- Base of a tape-handling robot: slides along an aisle and carries a turntable. About 1 kg rides on it.
- Datum: turntable axis; z = 0 under the 1 mm floor; y along the travel.
- Guides: inner faces x ±103; lips from x ±99.5, underside z 3.9.
- Must stop with its axis 75 mm from the wall at either end. The rear wall is open from x -115 to 76.
- Rack: pitch line x -103.2, z 6.4 to 9.4. Its motor (18 teeth, module 0.8, 16.7 N) has its flange 10 mm above the pinion's lower face, screws 24 apart.
- Turntable: underside z 6.6, turns 180 degrees plus 2 each way. Its pinion (18 teeth, module 0.8) runs at radius 78.4, z 3.9 to 6.4; its 4 mm stop peg at radius 50 reaches down to z 4.
- Pivot: foot at z 6.4, M4 countersunk screw from below.
- Sensor: 5 mm, at (86, 52).
- 3,000 a year.

Height is the tightest limit: deck, gear ring and running gaps must fit between the floor and z 6.6. The deck is 2 mm of PBT with 30% glass, on four skids 0.6 mm high. It clears the guides by 0.35 mm a side and their lips by 0.3 mm.

It is 148 mm long, the most that still reaches both end positions, with 1 mm to spare. The rack pulls 103 mm off the middle, so the carriage would jam only above a friction of 148 / (2 x 103) = 0.72.

A 3 mm ring on the deck does two jobs. Its top carries the turntable, and its outside has the teeth for the turning pinion, on a pitch of 178 teeth but only over the arc used. Two pegs at radius 50 are the hard stops.

The travel motor stands on two 13 mm bosses, as its shaft's length demands. Their tab passes through the rear wall's opening. Everything moulds along z.

The part in CadQuery (millimetres):

```python
"""Carriage. Slides under the guides' lips; its toothed ring bears the turntable."""

import cadquery as cq
from math import acos, asin, cos, degrees, pi, radians, sin, tan

T = 1
WALL = 2
PILOT = 2.4
MODULE = 0.8
BACKLASH = 0.25
RING_Z = 178
PITCH = pi * MODULE
GUIDE_XS = (103, 113.5)
GUIDE_TOP = 6.4
DECK = 3.6
TABLE = 8.6
CARRIAGE_L = 148
SHAFT_L = 10
MOTOR_EARS = 12
PIVOT_D = 12
PIVOT_ZS = (6.4, 11.3)
STOP_R = 50
OVERTURN = 2
TRAVEL_MOTOR = (-96, CARRIAGE_L / 2, GUIDE_TOP + 0.2 + SHAFT_L)
SENSOR = (86, 52)
SENSOR_D = 5


def level(z):
    """A horizontal workplane at height z."""
    return cq.Workplane("XY", origin=(0, 0, z))


def rounds(d, places, zs):
    return level(zs[0]).pushPoints(places).circle(d / 2).extrude(zs[1] - zs[0])


def bosses(d, places, zs, draft=0.6):
    """Round bosses or cored holes, d across at zs[0], narrowing toward zs[1]."""
    return level(zs[0]).pushPoints(places).circle(d / 2).extrude(zs[1] - zs[0], taper=draft)


def polar(r, angle):
    return r * cos(radians(angle)), r * sin(radians(angle))


def toothed_ring(z, teeth, bore, height):
    """A ring with involute gear teeth, placed as on a gear with a tooth on x; teeth lists those of the sector."""
    r = MODULE * z / 2
    involute = lambda radius: (lambda a: tan(a) - a)(acos(min(1, r * cos(radians(20)) / radius)))
    half = lambda radius: degrees((PITCH - BACKLASH) / 4 / r + involute(r) - involute(radius))
    radii = [r - 1.25 * MODULE, r + MODULE]  # so many teeth have straight flanks
    points = [polar(q, 360 * i / z + s * half(q)) for i in teeth for s in (-1, 1) for q in radii[::-s]]
    opposite = 180 * (teeth[0] + teeth[-1]) / z + 180
    return (
        level(DECK)
        .polyline(points)
        .threePointArc(polar(radii[0], opposite), points[0])
        .close()
        .moveTo(0, 0)
        .circle(bore / 2)
        .extrude(height)
    )


def motor_ears(motor):
    return [(motor[0], motor[1] + s * MOTOR_EARS) for s in (-1, 1)]


half, under, (x, y, seat) = GUIDE_XS[0] - 0.35, DECK - WALL, TRAVEL_MOTOR
stop = OVERTURN + 2 * degrees(asin(2 / STOP_R))

deck = level(under).rect(2 * half, CARRIAGE_L).extrude(WALL).edges("|X and <Y and <Z").chamfer(0.6)
motor_deck = cq.Workplane("XY", origin=(-half, 0, under)).box(
    x + 10 + half, y + MOTOR_EARS + 3.5, WALL, centered=False
)
skids = (
    level(T)
    .pushPoints([(skid, 0) for skid in (-half + 1.5, -48, 48, half - 1.5)])
    .rect(2, 136)
    .extrude(under - T)
)
pivot_screw = (
    cq.Workplane("XZ", origin=(0, 0, under))
    .polyline([(0, 0), (4.7, 0), (2.2, 2.5), (2.2, 6), (0, 6)])
    .close()
    .revolve(360, (0, 0, 0), (0, 1, 0))
)

carriage = (
    deck.union(motor_deck)
    .union(skids)
    .union(toothed_ring(RING_Z, range(74, 175), MODULE * RING_Z - 6.5, TABLE - WALL - DECK))
    .union(rounds(4, [polar(STOP_R, stop), polar(STOP_R, 180 - stop)], (DECK, DECK + 2.7)))
    .union(rounds(PIVOT_D - 1, [(0, 0)], (DECK, PIVOT_ZS[0])))
    .cut(pivot_screw)
    .cut(rounds(SENSOR_D, [SENSOR], (under, DECK)))
    .union(bosses(6, motor_ears(TRAVEL_MOTOR), (DECK, seat)))
    .cut(bosses(PILOT, motor_ears(TRAVEL_MOTOR), (seat, DECK)))
)

result = carriage
```
